- Two of these plates, 36 mm apart, form a link from two crank pins up to one ball joint.
- Datum: the pins' common axis (s 0) and the link's centreline (v 0).
- Pivots: flat-sided, between the plates; three cross screws each at v ±199, ±219 and ±239, s 0. The crank bearings on them are at v ±142. Their flats end at v ±250.5; beyond, a round end of 48 mm stands in the plates' way.
- Ball joint: screwed into a block 112 x 60 mm between the plates, s 410 to 470. M8 screws at v ±44 (s 420 and 460) and v ±25 (s 440).
- In the lowest position a gearbox and its cranks fill the space within v ±175, up to s 260.
- Load: 7.6 kN along the centreline at the ball, 3.8 kN at each bearing, and side load in tilts. It reverses.
- 600 a year.

The link has to straddle a gearbox, so the plate is a horseshoe: two 50 mm legs from v 194 to 244, sloping shoulders and a 60 mm crown. It is laser cut from 7.94 mm S355.

The bearings sit 77 mm inside the legs' centre line, which bends each leg with 3.8 kN x 77 mm = 293 Nm. Two plates have 6,600 mm³, so bending gives 44 MPa and direct load 5 more. Side load comes on top; I estimate up to 150 MPa in all, to be tested.

The same offset makes the pivot pry on its screws, with 3.8 x 97 / 40 = 9.2 kN on the inner one. Friction should not have to hold that. The outer two holes of each three are reamed to 9 mm for fitted screws, and the middle one is 9.4 mm so that it doesn't fight them. Holes for spacers lie near the middle of legs and shoulders, where bending is lowest.

The part in CadQuery (millimetres):

```python
"""Yoke plate."""

import cadquery as cq

YOKE_T = 7.94
YOKE_IN = 194
YOKE_OUT = 244
YOKE_HALF = [(0, 410), (84, 410, 10), (92, 413), (116, 413, 45), (YOKE_IN, 340, 60), (YOKE_IN, 20, 8), (186, 12, 8), (186, -15, 13), (250, -15, 13), (250, 14, 8),
             (YOKE_OUT, 20, 8), (YOKE_OUT, 363, 70), (137, 464, 70), (90, 464, 10), (80, 470, 10), (0, 470)]
PIVOT_SCREW_VS, SPACER_HOLES, CROWN_HOLES = (199, 219, 239), [(219, 90), (219, 230), (169, 401)], [(44, 460), (25, 440), (44, 420)]
YOKE_HOLE = 8.4
FITTED_HOLE = 9
FITTED_CLEAR = 9.4


def across(points):
    """The points and their mirror images across the y axis, in order round an outline."""
    return [*points, *((-p[0], *p[1:]) for p in reversed(points) if p[0])]


def outline(points):
    """A polygon; a third number rounds that corner."""
    flat = [p[:2] for p in points]
    s = cq.Sketch().polygon(flat + flat[:1])
    for x, y, r in (p for p in points if len(p) > 2):
        s = s.reset().vertices(cq.selectors.NearestToPointSelector((x, y, 0))).fillet(r)
    return s.reset()


result = (
    cq.Workplane("XY")
    .placeSketch(outline(across(YOKE_HALF[1:-1])))
    .extrude(YOKE_T)
    .faces(">Z")
    .workplane(origin=(0, 0, 0))
    .pushPoints(across(SPACER_HOLES + CROWN_HOLES))
    .hole(YOKE_HOLE)
    .pushPoints(across([(v, 0) for v in PIVOT_SCREW_VS[::2]]))
    .hole(FITTED_HOLE)
    .pushPoints(across([(PIVOT_SCREW_VS[1], 0)]))
    .hole(FITTED_CLEAR)
)
```
